An emergency stop button sits in the middle of a field robot's enclosure lid, which is only 1.5 mm aluminium sheet. People will hit the button hard, and the lid must not dent. The datum is the button's axis, at the lid's underside.

- Load: 200 N straight down on the button.
- The lid rests on two walls, 139 mm either side of the axis.
- Its gasket starts 134 mm from the axis on those sides. At right angles, a cable clip stands 35 mm away.
- The button has a 22 mm threaded neck that reaches 13 mm below the lid's top. A nut 31 mm across corners clamps it from below.
- A contact block hangs under the neck. It measures 30 mm in the clip's direction and 38 mm toward the walls.
- The part must be permanently fixed to the lid. 20 a year.

The lid needs depth rather than thickness, so I put a folded channel under it, reaching nearly from wall to wall. It is 1.5 mm 5052-H32, laser-cut, folded twice and welded on, then powder coated with the lid.

A length of 250 mm stops short of the gaskets, which are 268 mm apart. A width of 50 mm leaves 47 mm between the legs, enough for nut and contact block, and clears the cable clip by 10 mm. The button's neck passes a 23 mm hole, so its nut clamps lid and channel together.

The legs make the channel 15 mm deep. A 200 N slap over the 278 mm span gives 13.9 N·m. At the hole the channel alone has a section modulus of about 168 mm³, so the stress is about 83 MPa, without counting the lid's help.

The part in CadQuery (millimetres):

```python
"""Lid stiffener. A channel across the rear lid that takes the blow on the stop button"""

import cadquery as cq

SHEET = 1.5
STIFFENER = (50, 250, 15)
STOP_D = 22


def bend_radius(t):
    return t if t < 3 else t + 1 if t < 6 else 1.5 * t


t, (width, length, depth) = SHEET, STIFFENER
inside = (
    cq.Workplane("XY", origin=(0, 0, -depth))
    .box(width - 2 * t, length, depth - t, centered=(True, True, False))
    .edges("|Y and >Z")
    .fillet(bend_radius(t))
)
channel = (
    cq.Workplane("XY", origin=(0, 0, -depth))
    .box(width, length, depth, centered=(True, True, False))
    .edges("|Y and >Z")
    .fillet(bend_radius(t) + t)
    .cut(inside)
    .faces(">Z")
    .workplane()
    .hole(STOP_D + 1)
)

result = channel
```
